This part closes the back of a rover's open-topped hull against rain and carries a step. The hull is folded from 4 mm sheet, 680 ±0.8 mm wide inside with 5 mm inside bends at the floor, and is lined along the floor and both sides by angles with 30 mm legs; a cap laps the part's outer face from 220 mm above the floor's top and begins its inside bend at 241 mm. From the middle of the floor's top face, the step's M10 screws stand 106 mm to each side at 115 mm up and in the middle at 65 mm, the upper two pulling about 1 kN each against a 6 mm backing plate inside, and an M22 cable port, shut by a 46 × 52 mm plate, is centred 179 mm to the right and 192 mm up; 25 are needed a year.

The neighbours bring every flange that is needed, so this can stay a flat blank, laser-cut from 4 mm 5052 like the hull.

It is 678.6 mm wide. The narrowest hull measures 679.2 mm, so the plate always goes in, and sealant fills the rest. The lower corners have a 5 mm radius to follow the hull's bends. The top edge stops at 241 mm, just where the cap starts to bend.

Rivet rows 18 mm from the floor and the sides fall well inside the angles' 30 mm legs. Seven more, 11 mm below the top edge, take the cap. The step's three holes are 11 mm; the backing plate spreads their pull, so the sheet needn't be thicker. Round the 22.5 mm port, four holes take pressed-in M4 nuts for its cover plate.

The part in CadQuery (millimetres):

```python
"""Tub rear.

The origin is midway between the hull's sides, 173 mm above the floor's top face and 640 mm ahead of this plate's outer face.
x points to the rover's left, y to the rear and z up.
"""

import cadquery as cq

BOTH = (1, -1)
HULL = 4
BEND_R = {HULL: 5}
RIVET_HOLE = 5.2
CLEAR = {3: 3.4, 4: 4.5, 5: 5.5, 6: 6.6, 8: 9, 10: 11, 12: 12.5, 16: 16.5, 22: 22.5}
CLINCH = {4: (5.4, 7.9, 2), 6: (8.7, 11, 4)}  # hole, body, height
TUB_X = 344
TUB_Y = 640
TUB_FLOOR = -177
TUB_RIM = 77
TUB_IN = TUB_X - HULL
TUB_PLAY = 0.7  # a side, for what goes in across the folded hull; sealant or a weld fills it
TUB_FIT = TUB_IN - TUB_PLAY
CLEAT_ROW, FLOOR_RIVET_PITCH, REAR_TOP = 18, 79, 68
CAP_RIVET_PITCH = 94
BLANK, BLANK_REAR = (46, 52), (-179, 19)
STEP_BOLTS = [(-106, -58), (0, -108), (106, -58)]


def corners(size, inset, center):
    return [(center[0] + i * (size[0] / 2 - inset), center[1] + j * (size[1] / 2 - inset)) for i in BOTH for j in BOTH]


FLOOR_ROW = [k * FLOOR_RIVET_PITCH for k in range(-4, 5)]
END_RIVETS = [(x, TUB_FLOOR + HULL + CLEAT_ROW) for x in FLOOR_ROW]
END_RIVETS += [(side * (TUB_IN - CLEAT_ROW), z) for side in BOTH for z in (-122, -46, 30)]
REAR_CAP_RIVETS = [(k * CAP_RIVET_PITCH, TUB_RIM - 20) for k in range(-3, 4)]


def tub_end_features(plate, rivets, blank):
    """Corners that follow the hull's bends, rivets and the blanked port of an end plate."""
    return (
        plate.edges("|Y").edges("<Z").fillet(BEND_R[HULL])
        .pushPoints(rivets).circle(RIVET_HOLE / 2).cutBlind(HULL)
        .pushPoints([blank]).circle(CLEAR[22] / 2).cutBlind(HULL)
        .pushPoints(corners(BLANK, 7, blank)).circle(CLINCH[4][0] / 2).cutBlind(HULL)
    )


rear = (
    cq.Workplane("XZ", origin=(0, TUB_Y, 0))
    .moveTo(0, (TUB_FLOOR + HULL + REAR_TOP) / 2)
    .rect(2 * TUB_FIT, REAR_TOP - TUB_FLOOR - HULL)
    .extrude(HULL)
)
rear = tub_end_features(rear, END_RIVETS, BLANK_REAR)
rear = (
    rear.pushPoints(REAR_CAP_RIVETS).circle(RIVET_HOLE / 2).cutBlind(HULL)
    .pushPoints(STEP_BOLTS).circle(CLEAR[10] / 2).cutBlind(HULL)
)

result = rear
```
